- Drives a robot forearm's roll axis from a reducer.
- Mate: spur gear, module 1.25, 75 teeth, 12 mm wide, at 74.4 mm centre distance; 20° pressure angle. This gear has 44 teeth.
- Datum: reducer's output face. The mating teeth run from 0 to 12 mm in front of it.
- Reducer output: 40 mm outside diameter, six M5 threads, 7 mm deep, on a 27 mm circle. Its fixed case starts 3.5 mm behind the face.
- An M4 cap screw on the axis, with a 7 mm head, holds the reducer's wave generator on the motor shaft. It goes in from the front, after this gear is on.
- Housing: 64 mm bore, floor at 15 mm.
- Torque 21 N m, 43 N m at peak, reversing; up to 116 rpm.
- Total backlash 0.02 mm once the mesh is set.
- Runs in grease; 1,500 a year.

The peak tooth force is 43 N m / 27.5 mm = 1.56 kN. Over the 12 mm of mesh that bends the tooth root with about 1,560 / (12 × 1.25 × 0.4) = 260 MPa, reversing. I choose 42CrMo4 with induction-hardened teeth. They are hobbed, then ground after hardening, because run-out would eat up a backlash of 0.02 mm.

The teeth are 15 mm wide, from 2 mm behind the output face to 13 mm in front, so the mating gear always has full contact. The rear 2 mm also form a 40 mm pilot round the reducer's output and stay 1.5 mm off its case.

Six M5 screws clamp it through 7 mm of web. At 7 kN each they hold 6 × 7 kN × 0.15 × 13.5 mm = 85 N m by friction, twice the peak. Their heads sit in 6 mm deep counterbores, since the housing floor is only 2 mm away. A 14 mm hole in the middle lets the wave generator's screw through.

The part in FreeCAD (millimetres):

```python
"""Roll pinion. Its axis is z; the reducer's output face lies at z = 130, and its front looks toward +z."""

import math

import FreeCAD as App
import Part
from FreeCAD import Vector


def polar(r, angle, z=0):
    return Vector(r * math.cos(math.radians(angle)), r * math.sin(math.radians(angle)), z)


def circle_of(count, d, z=0):
    return [polar(d / 2, k * 360 / count, z) for k in range(count)]


LEAD_IN = 0.4
CLEAR = {3: 3.4, 4: 4.5, 5: 5.5, 6: 6.6, 8: 9, 16: 18}
WAVE_R = {"output": 40, "output_circle": 27, "output_count": 6}
ROLL_MODULE = 1.25
ROLL_TEETH = (44, 75)
ROLL_GEAR_X = (130, 142)
BACKLASH = 0.02  # of the mesh, once it is set; each gear gives half. The spur flanks are ground after hardening, so run-out swings it by 0.011 at most


def flank(module, teeth):
    """Radius and half angle of an involute tooth of 20 degrees, from root to tip."""
    pitch, alpha = module * teeth / 2, math.radians(20)
    base, root, tip = pitch * math.cos(alpha), pitch - 1.25 * module, pitch + module
    half = (math.pi * module - BACKLASH) / (4 * pitch) + math.tan(alpha) - alpha
    radii = [max(base, root) + (tip - max(base, root)) * k / 2 for k in range(3)]
    rows = [(r, math.degrees(half - math.tan(math.acos(base / r)) + math.acos(base / r))) for r in radii]
    return [(root, rows[0][1])] * (root < base) + rows


def tooth_outline(module, teeth, z):
    """A spur gear with a tooth on +x."""
    rows, step, edges = flank(module, teeth), 360 / teeth, []
    for k in range(teeth):
        a = [polar(r, k * step + h, z) for r, h in rows]
        b = [polar(r, (k + 1) * step - h, z) for r, h in rows]
        root = [*a[:-2][::-1], *b[:-2]]
        edges.append(Part.Arc(a[-1], a[-2], a[-3]).toShape())
        edges += [Part.LineSegment(p, q).toShape() for p, q in zip(root, root[1:])]
        edges.append(Part.Arc(b[-3], b[-2], b[-1]).toShape())
        edges.append(Part.LineSegment(b[-1], polar(rows[-1][0], (k + 1) * step + rows[-1][1], z)).toShape())
    return Part.Wire(edges)


def drilled(d, floor, top):
    """Cutters for the holes on the circle of the output screws."""
    spots = circle_of(WAVE_R["output_count"], WAVE_R["output_circle"], floor)
    return [Part.makeCylinder(d / 2, top - floor, spot) for spot in spots]


PINION_X = (ROLL_GEAR_X[0] - 2, ROLL_GEAR_X[1] + 1)
PINION_SEAT = ROLL_GEAR_X[0] + 7

gear = Part.Face(tooth_outline(ROLL_MODULE, ROLL_TEETH[0], PINION_X[0])).extrude(Vector(0, 0, PINION_X[1] - PINION_X[0]))

# Spigot recess and bore, with a lead-in on every proud corner
recess, bore = WAVE_R["output"] / 2, 14 / 2
contour = [
    (0, PINION_X[0]),
    (recess + LEAD_IN, PINION_X[0]),
    (recess, PINION_X[0] + LEAD_IN),
    (recess, ROLL_GEAR_X[0]),
    (bore + LEAD_IN, ROLL_GEAR_X[0]),
    (bore, ROLL_GEAR_X[0] + LEAD_IN),
    (bore, PINION_X[1] - LEAD_IN),
    (bore + LEAD_IN, PINION_X[1]),
    (0, PINION_X[1]),
]
profile = Part.makePolygon([Vector(r, 0, z) for r, z in [*contour, contour[0]]])
inside = Part.Face(profile).revolve(Vector(0, 0, 0), Vector(0, 0, 1), 360)

screws = drilled(CLEAR[5], ROLL_GEAR_X[0], PINION_X[1])
counterbores = drilled(10, PINION_SEAT, PINION_X[1])

pinion = gear.cut(inside)
for tool in screws + counterbores:
    pinion = pinion.cut(tool)

result = pinion.removeSplitter()
Part.show(result)
```
